A stainless air cylinder has a wall too thin to hold a pipe thread, so its upper air connection needs something to screw into. The cylinder offers a flat round seat, 22 mm across, with a 6 mm hole through the wall at its centre; the seat is the datum. A push-in fitting with a G1/4 stud 7 mm long and a hexagon 16 mm across flats seals on the outer face. Air is at 4 to 6.4 bar and up to 80 °C, and the part must be fixed permanently without leaking. One per cylinder makes 120 a year.

The seat fixes the outside: 21.7 mm, which drops into the 22 mm circle with 0.15 mm all round for a weld. As the cylinder is stainless, 304 bar is the natural match, turned and parted off.

The boss is 14 mm long. Its G1/4 thread goes 10 mm deep from the outer face, which gives the 7 mm stud 3 mm to spare. The last 4 mm stay plain at 11.8 mm bore, keeping the thread away from the weld. Tapping waits until after welding, so heat cannot distort it.

Outside the thread, 4.3 mm of wall remains, ample for 6.4 bar. The outer face also carries the fitting's seal: the hexagon measures 18.5 mm over its corners, and the face is 20.7 mm across inside its 0.5 mm chamfer.

The model, in CadQuery:

```python
"""Port boss."""

import cadquery as cq

EDGE = 0.5
WELD_PLAY = 0.3
G_D = 13.16
G_CORE = 11.8
G_TAP = 10
BOSS_D = 22
BOSS_L = 14

result = (
    cq.Workplane("XY")
    .circle((BOSS_D - WELD_PLAY) / 2)
    .extrude(BOSS_L)
    .faces(">Z")
    .edges()
    .chamfer(EDGE)
    .faces(">Z")
    .workplane()
    .cboreHole(G_CORE, G_D, G_TAP)
)
```
